- Turns a gearbox's rotation into the push that tips a parcel tray.
- Datum: the gearbox's face and shaft axis.
- Shaft: 14 mm, ending 26 mm from the face, with a 5 x 5 x 20 mm parallel key that lies from 5 to 25 mm.
- Round the shaft, a pilot stands 3 mm high. The mounting rib reaches to 10 mm and has a 40 mm bore.
- Link: 71.5 mm between centres. Its bush begins at 26 mm, and it turns on a 10 mm shoulder screw with an M8 thread 13 mm long.
- The link's far end is 46.1 mm from the shaft with the tray down, and 96.3 mm with it tipped. The crank should stand near dead centre at both.
- A conveyor belt runs 35.5 mm above the shaft.
- Torque: 28 N m rated, 55 N m peak, reversing.
- Volume: 600 a year.

The two distances set the throw. Half their difference is (96.3 - 46.1) / 2 = 25.1 mm; 25.5 mm reaches both ends with a little in hand and still parks close to dead centre. The eye's radius is 8.5 mm, so the crank sweeps 34 mm and passes under the belt by 1.5 mm.

The key decides the hub. At 55 N m it carries 55 / 0.008 = 6,900 N. Its straight 15 mm, 2 mm deep in the hub, then see about 230 MPa, which steel C45 bears. In a hub only as thick as the 14 mm arm, a 14 mm key with the same round ends would see about 380 MPa, above yield.

So a boss, 28 mm across and 8 mm long, reaches back into the rib's bore and makes the hub 22 mm long. It stops 1 mm short of the gearbox's pilot.

The arm is 14 mm thick, which takes the whole M8 thread. It is milled from bar, with the keyway cut through. An M4 set screw bears on the key and stops the crank from creeping along the shaft.

CAD program (build123d, mm):

```python
"""Crank. The arm's back lies on z = 0, 12 mm from the gearbox's face; +z points away from the gearbox."""

import math
from build123d import *

LEAD_IN = 0.5
SERVO_SHAFT = 14
CRANK_R = 25.5
CRANK_T = 14
CRANK_HUB = 14
CRANK_BOSS = 8
KEY_W, KEY_TOP = 5, 9.3  # DIN 6885 key 5 x 5: the hub's keyway reaches this far from the axis
LINK_EYE = 8.5
LINK_THREAD = 8
DOWN = (Align.CENTER, Align.CENTER, Align.MAX)
X = Vector(1, 0, 0)
Z = Vector(0, 0, 1)


def place(origin, z_dir=Z, x_dir=None):
    return Location(Plane(origin=origin, x_dir=x_dir, z_dir=z_dir) if x_dir else Plane(origin=origin, z_dir=z_dir))


def drilled(d, depth):
    Cylinder(d / 2, depth, align=DOWN, mode=Mode.SUBTRACT)


def lead_in(d):
    Cone(d / 2, d / 2 + LEAD_IN, LEAD_IN, align=DOWN, mode=Mode.SUBTRACT)


CRANK_SET_SCREW = place((-CRANK_HUB, 0, CRANK_T / 2), -X)  # it bears on the key


def crank_outline():
    with BuildSketch() as outline:
        rise = (CRANK_HUB - LINK_EYE) / CRANK_R
        run = math.sqrt(1 - rise * rise)
        Circle(CRANK_HUB)
        with Locations((CRANK_R, 0)):
            Circle(LINK_EYE)
        side = [(CRANK_HUB * rise, CRANK_HUB * run), (CRANK_R + LINK_EYE * rise, LINK_EYE * run)]
        Polygon(*[(x, -y) for x, y in side], *side[::-1], align=None)
    return outline.sketch.face()


with BuildPart() as crank:
    extrude(crank_outline(), amount=CRANK_T, dir=Z)
    Cylinder(CRANK_HUB, CRANK_BOSS, align=DOWN)
    with Locations((0, 0, CRANK_T)):
        drilled(SERVO_SHAFT, CRANK_T + CRANK_BOSS)
        Box(KEY_TOP, KEY_W, CRANK_T + CRANK_BOSS, align=(Align.MAX, Align.CENTER, Align.MAX), mode=Mode.SUBTRACT)
        with Locations((CRANK_R, 0)):
            drilled(LINK_THREAD, CRANK_T)
    with Locations(place((0, 0, -CRANK_BOSS), -Z)):
        lead_in(SERVO_SHAFT)
    with Locations(CRANK_SET_SCREW):
        drilled(4, CRANK_HUB)

result = crank.part
```
